A swivelling arm on the robot's lid holds the water hose up and away from the tracks. Design the arm itself, 300 a year.

Datum: where the arm's axis meets the swivel's vertical axis. The arm rises at 25 degrees.
- The swivel housing is a vertical cylinder 57 mm across, from 19 mm below the datum to 45 above. The arm becomes one piece with it. Rain drains from the housing into the arm.
- At the tip, a plug with a spigot 28.7 mm across and 22 mm long goes in. An M4 screw holds it from below, 16 mm from the arm's end.
- A hose, 14 mm outside, leaves a union 59 mm above the datum, runs along above the arm, and must get inside to reach the plug.

The tip should be at least 300 mm out and 150 mm up. The supply hose pulls there with 50 N from any side.

Stock 6061-T6 tube, 32 mm across with a 1.5 mm wall, has the 29 mm bore that the plug needs. I saw it, mill the rest, weld it to the housing and powder-coat the two together.

At 400 mm from the datum the tip is 362 mm out and 169 mm up. The root is milled to the housing's 57 mm curve at 25 degrees, so the weld has an even gap.

The hose enters by a slot in the top, 18 mm wide and 95 mm long, starting 150 mm from the datum. That is long enough for a gentle bend. The slot is the most stressed place: 50 N up or down at about 250 mm gives 22 MPa, against 18 MPa at the weld. The weld is the weakest, though: its heat softens the tube from a yield of about 240 MPa to about 100, which leaves a factor of 5.6 there and 11 at the slot. A side pull also twists the tube at the slot, which is to be tested.

Underneath, a 4 mm hole at 36 mm drains the low end, and a 4.5 mm hole takes the plug's screw.

The model, in FreeCAD:

```python
"""Mast tube. Along x from the swivel's axis, with z toward the hose slot."""

import FreeCAD as App
import Part
from FreeCAD import Vector

CLEAR = {3: 3.4, 4: 4.5, 5: 5.5, 6: 6.6, 8: 9.0}
MAST_RISE = 25
MAST_LENGTH = 400
MAST_D = 32
MAST_WALL = 1.5
MAST_SLOT, MAST_SLOT_WIDTH = (150, 245), 18
HOUSING_D = 57
DRAIN_D = 4
TUBE_DRAIN = 36
INLET_SCREW = 16

ORIGIN = Vector(0, 0, 0)
X, Y, Z = Vector(1, 0, 0), Vector(0, 1, 0), Vector(0, 0, 1)


def pierce(shape, holes, depth):
    """Round holes (x, y, diameter) through a wall that lies below the XY plane."""
    return shape.cut([Part.makeCylinder(d / 2, depth, Vector(x, y, 0), -Z) for x, y, d in holes])


tube = Part.makeCylinder(MAST_D / 2, MAST_LENGTH, ORIGIN, X)
tube = tube.cut(Part.makeCylinder(MAST_D / 2 - MAST_WALL, MAST_LENGTH, ORIGIN, X))
tube.rotate(ORIGIN, X, 90)  # seams to the side, clear of the slot and holes

housing = Part.makeCylinder(HOUSING_D / 2, 4 * MAST_D, Vector(0, 0, -2 * MAST_D))
housing.rotate(ORIGIN, Z, 180)  # seam away from the tube
housing.rotate(ORIGIN, Y, MAST_RISE)
tube = tube.cut(housing)

r = MAST_SLOT_WIDTH / 2
x0, x1 = MAST_SLOT[0] + r, MAST_SLOT[1] - r
slot = Part.Wire([
    Part.LineSegment(Vector(x0, -r, 0), Vector(x1, -r, 0)).toShape(),
    Part.Arc(Vector(x1, -r, 0), Vector(x1 + r, 0, 0), Vector(x1, r, 0)).toShape(),
    Part.LineSegment(Vector(x1, r, 0), Vector(x0, r, 0)).toShape(),
    Part.Arc(Vector(x0, r, 0), Vector(x0 - r, 0, 0), Vector(x0, -r, 0)).toShape(),
])
tube = tube.cut(Part.Face(slot).extrude(Vector(0, 0, MAST_D)))
tube = pierce(tube, [(MAST_LENGTH - INLET_SCREW, 0, CLEAR[4]), (TUBE_DRAIN, 0, DRAIN_D)], MAST_D)

result = tube.removeSplitter()
Part.show(result)
```
